Under a toy quadcopter hangs a 21 g battery module that a child slides out backward and clicks in again, freeing it with about 6 N. The datum is the centre of the body's flat underside, x forward: two 1.7 mm screws go up into it at 18.5 mm each side; the module is 27.8 mm wide, lies 0.2 to 11 mm below and runs from x −20.2 to 33.2, narrowing to 13 mm from x 25.4; an 8.6 mm wide plug hangs ahead of its nose at x 35.3, with a 2 × 5 mm foot that starts 11.1 mm down and wants support. While the quadcopter sits in its foam hull, the tray's underside must rest on a support 12.5 mm down, between x −5 and 5, in a foam pocket 31.5 mm wide that runs from x −26 to 39; it narrows to 12 mm from x 26 forward and to 22 mm from x −18.6 backward, and widens to 49 mm beside the two screws, over the support. The module is changed with the quadcopter lifted out. With the module out, a screwdriver must reach screws at x −25 and 25.5 on the centreline. Water gets in; 100,000 a year.

ABS springs well enough to make the catch part of the tray, so one moulding needs only its two screws. Sides of 1 mm leave about 0.3 mm beside the module, and the 1.4 mm floor ends exactly at the support.

The catch is a tongue of the floor, 20 mm wide and 21 mm long between two slots, with a barb 1.2 mm high behind the module. At its tip it frees with about 6 N, which puts 6 × 21 / 6.5 = 19 MPa into its root. A ramp lets an incoming module push it down.

A large opening in the floor drains water and passes the screwdriver at the front; a notch in the tongue passes it at the rear. A small hole holds the plug's foot. Behind the screw ears the sides drop to low kerbs. Everything draws straight up and down.

CAD program (CadQuery, mm):

```python
"""Battery tray. The body's underside is at z = 22.5 (TUB_Z), with its centre at x = y = 0; x points forward, z up."""

import math
import cadquery as cq

WALL = 1
RIB_DRAFT = 0.6
TUB_Z = 22.5
CLEAR_D = 1.9
HEAD_ROOM_D = 3.8
BULKHEAD_X = -25
TRAY_SCREW_Y = 18.5
PACK = [(-20.2, 13.9, 1.5), (25.4, 13.9, 2), (33.2, 6.5, 2)]
TRAY = [(-18.2, 15.2, 0), (25.9, 15.2, 2), (36, 5.6, 0), (38.6, 5.6, 1.3)]
TRAY_Z, TRAY_FLOOR, EAR_T, EAR_W = 10, 1.4, 1.2, 6
DRAIN = [(6.5, 11.3, 2), (23, 11.3, 2), (29, 5.6, 1)]
TRAY_GAP, KERB_Z = (-20, -5.5), 14  # the sides are cut down to kerbs behind the ears
LATCH_Y = 10
LATCH_SLOT = 1.1
LATCH_ROOT_X = -4
LATCH_TIP_X = -25
LATCH_BARB = 1.2
LATCH_LIP = 0.5
OUTLET = (4.2, 8.6)
OUTLET_FOOT = (2, 5, 1.2)


def slope(angle):
    return math.tan(math.radians(angle))


def both_sides(half):
    """A whole outline, counterclockwise, from the corners of its left half."""
    return [(x, -y, r) for x, y, r in half] + half[::-1]


def outline(corners):
    """A polygon through counterclockwise corners (x, y, radius)."""
    path = cq.Workplane("XY")
    for k, (x, y, r) in enumerate(corners):
        corner = cq.Vector(x, y)
        back, ahead = ((cq.Vector(*corners[(k + step) % len(corners)][:2]) - corner).normalized() for step in (-1, 1))
        half = back.getAngle(ahead) / 2
        start, end = ((corner + way * (r / math.tan(half))).toTuple()[:2] for way in (back, ahead))
        path = path.lineTo(*start) if k else path.moveTo(*start)
        if r:
            crown = corner + (back + ahead).normalized() * (r / math.sin(half) - r)
            path = path.threePointArc(crown.toTuple()[:2], end)
    return path.close()


def pair(shape):
    """A shape and its mirror image on the other side."""
    return [shape, shape.mirror("XZ")]


def drafted(profile, z0, z1, angle=RIB_DRAFT):
    """A profile on the XY plane, pulled from z0 down to z1 and narrowing toward z1."""
    return profile.extrude(z0 - z1, taper=angle).mirror("XY").translate((0, 0, z0))


def rib(x0, x1, y0, y1, z0, z1, angle=RIB_DRAFT):
    profile = cq.Workplane("XY").moveTo((x0 + x1) / 2, (y0 + y1) / 2).rect(x1 - x0, y1 - y0)
    return drafted(profile, z0, z1, angle)


def post(x, y, d, z0, z1, angle=RIB_DRAFT):
    """A round boss or core pin, d across at z1 and wider toward z0."""
    return (
        cq.Workplane("XZ", origin=(x, y, 0))
        .polyline([(0, z0), (d / 2 + abs(z1 - z0) * slope(angle), z0), (d / 2, z1), (0, z1)])
        .close()
        .revolve(360, (0, 0, 0), (0, 1, 0))
    )


def across(points, reach=45):
    """A side view (x, z), pulled through the whole width."""
    return cq.Workplane("XZ").polyline(points).close().extrude(reach, both=True)


OUTLET_X = PACK[-1][0] + OUTLET[0] / 2


def tenon_hole(size, z0, z1):
    """For the plug's foot."""
    x, y = size[0] / 2 + 0.06, size[1] / 2 + 0.06
    return rib(OUTLET_X - x, OUTLET_X + x, -y, y, z0, z1)


def latch_slots():
    return pair(rib(LATCH_TIP_X, LATCH_ROOT_X, LATCH_Y, LATCH_Y + LATCH_SLOT, TRAY_Z + TRAY_FLOOR, TRAY_Z))


def tray_holes():
    """The drain, and the hole for the foot of the bay's plug."""
    return [drafted(outline(both_sides(DRAIN)), TRAY_Z + TRAY_FLOOR, TRAY_Z), tenon_hole(OUTLET_FOOT, TRAY_Z + TRAY_FLOOR, TRAY_Z)]


def tray_gap():
    x0, x1 = TRAY_GAP
    return across([(x0 - 1, TUB_Z), (x0, KERB_Z), (x1, KERB_Z), (x1 + 1, TUB_Z)], TRAY[0][1] + 0.5)


floor = TRAY_Z + TRAY_FLOOR
open_ended = [(TRAY[0][0] - 5, *TRAY[0][1:]), *TRAY[1:]]
back = PACK[0][0] - 0.05

tray = drafted(outline(both_sides(TRAY)), TUB_Z, TRAY_Z)
ear = [(-EAR_W / 2, 0, 0), (EAR_W / 2, 0, 0), *((x, TRAY_SCREW_Y + EAR_W / 2, 2.5) for x in (EAR_W / 2, -EAR_W / 2))]
for lug in pair(drafted(outline(ear), TUB_Z, TUB_Z - EAR_T)):
    tray = tray.union(lug)
tray = tray.cut(drafted(outline(both_sides(open_ended)).offset2D(-WALL, "intersection"), TUB_Z, floor))
screw_holes = pair(post(0, TRAY_SCREW_Y, CLEAR_D, TUB_Z, TUB_Z - EAR_T))
# A tongue in the floor clicks up behind the module; its ramp runs out in a thin lip, which a module that comes in low rides up
for tool in [*screw_holes, *tray_holes(), tray_gap(), *latch_slots()]:
    tray = tray.cut(tool)
tray = tray.union(
    across([(TRAY[0][0] + 1, TRAY_Z), (TRAY[0][0] + 1, floor), (back, floor), (back - 0.05, floor + LATCH_BARB), (back - 0.8, floor + LATCH_BARB),
            (LATCH_TIP_X, TRAY_Z + LATCH_LIP), (LATCH_TIP_X, TRAY_Z)], LATCH_Y)
)
# A driver reaches the two screws on the centreline through the drain and through a notch in the tongue
tray = tray.cut(post(BULKHEAD_X, 0, HEAD_ROOM_D + 0.4, floor + LATCH_BARB, TRAY_Z))

result = tray
```
